- The wearing runner at each side of a flail mower head. It keeps the head from digging in where the ground rises.
- Datum: the rotor's axis. Level ground, set by a roller behind, is 235 mm below it.
- An upright web, 10 mm thick, stands on this part and is welded to it. The web bolts to the head's side 170 mm below the datum, at 140 mm behind it, level with it and 140 mm ahead. Its lower edge is cut to fit the runner. The web lies flat against the head's side, and the runner's inner edge stays 1 mm clear of that side.
- The head's side plate ends 195 mm below the datum and 275 mm ahead of it. From 200 mm behind the datum its lower edge slopes down, to 223 mm below at 270 mm behind, and runs on level to an upright end at 345 mm behind.
- Hammers sweep a radius of 203 mm, just inside the side plate.
- Load: one runner may carry the whole 250 kg head while sliding forward or back over stones.
- 500 a year, two per machine.

A runner must ride over things in both directions, so both ends turn up. I fold a strip of S355, 50 mm wide and 6 mm thick. The middle is level for 340 mm, the front rises 86 mm at about 41 degrees, and the rear rises 46 mm at 33 degrees. The front is higher because the machine mows forward.

Backward, the head's side plate spoils this. It runs on 100 mm behind the runner, only 12 mm above level ground, and a stone just past the roller's end strikes its upright edge before the runner can lift the head. The plate's lower rear corner must be cut off at 45 degrees, 30 mm each way, which leaves 15 mm of plate beside the roller's lower bolt hole. Stones up to about 40 mm high then slide under. Higher ones can still catch, so among them the machine must back with its head raised.

The underside runs 8 mm above level ground. The roller therefore sets the cutting height and the runner touches only on humps, where it meets the ground 24 mm before the hammers do.

Bends have a 20 mm inner radius, which slides over stones and fits the rounded corners of the web. The strip is much wider than the web, to spread the load on soft soil. With 2.5 kN spread along the 41 mm outside the web, bending is about 25 MPa. One stone under the edge, borne by some 80 mm of length, raises it to about 210 MPa, so the 6 mm serves strength as well as wear.

CAD program (CadQuery, mm):

```python
"""Skid sole. x across from the middle of the strip, y forward, z up from level ground; the rotor's axis is at y = 1400, z = 235."""

from math import atan2, cos, sin, tan
import cadquery as cq

SKID = [(1160, 60), (1230, 14), (1570, 14), (1670, 100)]  # top of the sole
t, r = 6, 20  # sheet thickness, inner bend radius

(y0, z0), (y1, z1), (y2, z2), (y3, z3) = SKID
rear = atan2(z0 - z1, y1 - y0)
front = atan2(z3 - z2, y3 - y2)
underside = [
    (y3 + t * sin(front), z3 - t * cos(front)),
    (y2 + t * tan(front / 2), z2 - t),
    (y1 - t * tan(rear / 2), z1 - t),
    (y0 - t * sin(rear), z0 - t * cos(rear)),
]

sole = (
    cq.Workplane("YZ")
    .polyline(SKID + underside)
    .close()
    .extrude(25, both=True)
)

# bends
sole = (
    sole.edges("|X")
    .edges(cq.selectors.BoxSelector((-1, y1 - 1, z1 - 1), (1, y2 + 1, z1 + 1)))
    .fillet(r)
)
sole = sole.edges("|X").edges("<Z").fillet(r + t)

result = sole
```
